- Seals a removable steel plate against a machined face on a robot's base, against dust and water jets.
- Plate: 392 × 232 mm, corners R8, centre as datum. The base's face reaches past it on every side.
- Opening in the base: x ±170, y -90 to 88, corners R20. It must stay free for cables.
- M6 screws at (±184, ±104), (0, ±104) and (±184, 0). Round each sits a steel spacing washer, 15 mm outside and 2 mm thick, which fixes the gap between plate and face.
- The plate comes off for repairs and goes back on the same seal.
- 5 to 45 °C.
- One per robot, 400 robots a year.

The gap is fixed at 2 mm, so the seal must fill it without needing much screw force on a plate held at only eight points. Closed-cell EPDM foam does that: it is soft, takes up hardly any water and springs back when the plate is removed. A 3 mm sheet is squeezed by a third.

Laser cutting makes it in one piece without a die, so there are no joints in the corners. The outline follows the plate and the window follows the base's opening.

Holes for the washers are 14.5 mm, half a millimetre under the washers, so the foam grips them while the plate is fitted. At the narrowest places, beside the side screws and the lower middle one, 6.75 mm of foam remains between hole and window. That strip keeps water at a screw out of the base.

CAD program (CadQuery, mm):

```python
"""Plate gasket."""

import cadquery as cq


def corners(x, y):
    return [(x, y), (-x, y), (-x, -y), (x, -y)]


def oblong(u0, u1, v0, v1, r, thickness):
    return (
        cq.Workplane("XY", origin=(u0, v0, 0))
        .box(u1 - u0, v1 - v0, thickness, centered=False)
        .edges("|Z")
        .fillet(r)
    )


PANEL_SCREWS = [*corners(184, 104), (0, 104), (0, -104), (184, 0), (-184, 0)]
PANEL_WINDOW = (-170, 170, -90, 88, 20)
PANEL_OUTLINE = (-196, 196, -116, 116, 8)
LIMITER_HOLE = 14.5
GASKET_THICK = 3

holes = (
    cq.Workplane("XY")
    .pushPoints(PANEL_SCREWS)
    .circle(LIMITER_HOLE / 2)
    .extrude(GASKET_THICK)
)

result = (
    oblong(*PANEL_OUTLINE, GASKET_THICK)
    .cut(oblong(*PANEL_WINDOW, GASKET_THICK))
    .cut(holes)
)
```
